Filtered air enters a biosafety cabinet's chamber through its ceiling. This part hangs below the filter and spreads the air over the work surface.

- Flow: 0.18 m³/s, at a pressure loss of a few pascals.
- Filter opening: 875 x 417 mm, centred across the chamber, with its middle 240 mm from the rear wall.
- Mounting points: four M4 standoffs ending 28 mm below the ceiling. They are 467.5 mm either side of the middle, and 40 and 440 mm from the rear wall.
- Room: 980 mm between the side walls and 506 mm from the rear wall to the front header.
- Load: its own weight, with at most 10 mm of sag.
- Environment: 254 nm ultraviolet between sessions, and 70% ethanol.
- It is removed from below through the front window.
- Yearly need: 1,000.

Spreading air calls for many openings with little resistance. I cut 205 slots of 80 x 6 mm over a field of 886 x 440 mm, slightly larger than the filter opening. They total 0.097 m², so air passes at 0.18 / 0.097 = 1.9 m/s, with a dynamic pressure of only about 2 Pa.

The sheet is 1 mm 5052 aluminium. It folds well, withstands ultraviolet and keeps the part to about 1.1 kg, easy to hold overhead while the screws go in.

A flat 1 mm sheet would sag more than 30 mm between screws 935 mm apart. Rims 12 mm high cut this to about 2 mm along the front and rear edges. The slots run front to back, leaving unbroken 16 mm webs that carry the middle to both rims, with about 4 mm more sag.

The panel measures 976 x 494 mm, leaving 2 mm at each side, 5 mm at the rear and 7 mm at the front. These gaps total about 0.014 m², so about an eighth of the air passes through them, and the air in the slots is slightly slower than reckoned above.

The model, in FreeCAD:

```python
"""Diffuser, with its rims up.

The solid's origin is the middle of its underside; x runs across, y toward the rear wall and z up.
DECK and DIFFUSER are places in the cabinet, measured from its middle, its back and the floor:
the chamber's rear wall is at y = -95, and the 2 mm thick ceiling has its upper face at z = 1395.
"""

import FreeCAD as App
import Part
from FreeCAD import Vector

CLEAR = {3: 3.4, 4: 4.5, 5: 5.5, 6: 6.6, 8: 10, 10: 11}  # clearance holes
WIDTH = 1100
HALF = WIDTH / 2
WALL = 60
INSIDE = HALF - WALL
REAR = -95
DECK_Z = 1395
TRAY_W = 2 * INSIDE - 4
DIFFUSER_D, DIFFUSER_T, DIFFUSER_DROP, DIFFUSER_RIM = 494, 1, 30, 12
DIFFUSER_SLOT, DIFFUSER_GRID = (80, 6), (22, 90, 41, 5)
SUPPLY = (915, 457)


def grid(spot, x, y, nx=2, ny=2):
    return [spot + Vector(x * (i - (nx - 1) / 2), y * (j - (ny - 1) / 2), 0) for i in range(nx) for j in range(ny)]


DECK = Vector(0, -335, DECK_Z)
DIFFUSER = Vector(0, REAR - 5 - DIFFUSER_D / 2, DECK_Z - DIFFUSER_DROP - DIFFUSER_T)
HANGERS = grid(DECK, SUPPLY[0] + 20, 400)


def section(t, *corners):
    """Section of a folded strip, from the corners of its outer face, anticlockwise."""
    outer = [Vector(0, *corner) for corner in corners]
    left = [Vector(1, 0, 0).cross(b - a).normalize() for a, b in zip(outer, outer[1:])]
    inner = [p + (u + v) * (t / (1 + u.dot(v))) for p, u, v in zip(outer, left[:1] + left, left + left[-1:])]
    edges = []
    for points, r in ((outer, 2 * t), (inner, t)):
        here = points[0]
        for corner, u, v in zip(points[1:], left, left[1:]):
            centre = corner + (u + v) * (r / (1 + u.dot(v)))
            start, end = centre - u * r, centre - v * r
            middle = centre - (u + v).normalize() * r
            edges.append(Part.LineSegment(here, start).toShape())
            edges.append(Part.Arc(start, middle, end).toShape())
            here = end
        edges.append(Part.LineSegment(here, points[-1]).toShape())
    for end in (0, -1):
        edges.append(Part.LineSegment(outer[end], inner[end]).toShape())
    return Part.Face(Part.Wire(Part.sortEdges(edges)[0]))


def slot(length, width, z, height):
    """Slot along y, centred on the z axis."""
    r = width / 2
    s = length / 2 - r
    outline = Part.Wire([
        Part.LineSegment(Vector(r, -s, z), Vector(r, s, z)).toShape(),
        Part.Arc(Vector(r, s, z), Vector(0, s + r, z), Vector(-r, s, z)).toShape(),
        Part.LineSegment(Vector(-r, s, z), Vector(-r, -s, z)).toShape(),
        Part.Arc(Vector(-r, -s, z), Vector(0, -s - r, z), Vector(r, -s, z)).toShape(),
    ])
    return Part.Face(outline).extrude(Vector(0, 0, height))


def pierce(piece, place, spots, d, depth=4):
    """Holes in the piece, which stands at place."""
    return piece.cut([Part.makeCylinder(d / 2, 2 * depth, spot - place - Vector(0, 0, depth)) for spot in spots])


y = DIFFUSER_D / 2
strip = section(DIFFUSER_T, (-y, DIFFUSER_RIM), (-y, 0), (y, 0), (y, DIFFUSER_RIM))
strip.translate(Vector(-TRAY_W / 2, 0, 0))
part = strip.extrude(Vector(TRAY_W, 0, 0))

opening = slot(*DIFFUSER_SLOT, -DIFFUSER_T, 3 * DIFFUSER_T)
part = part.cut([opening.translated(spot) for spot in grid(Vector(0, 0, 0), *DIFFUSER_GRID)])

part = pierce(part, DIFFUSER, [spot - Vector(0, 0, DIFFUSER_DROP) for spot in HANGERS], CLEAR[4])

result = part
Part.show(result)
```
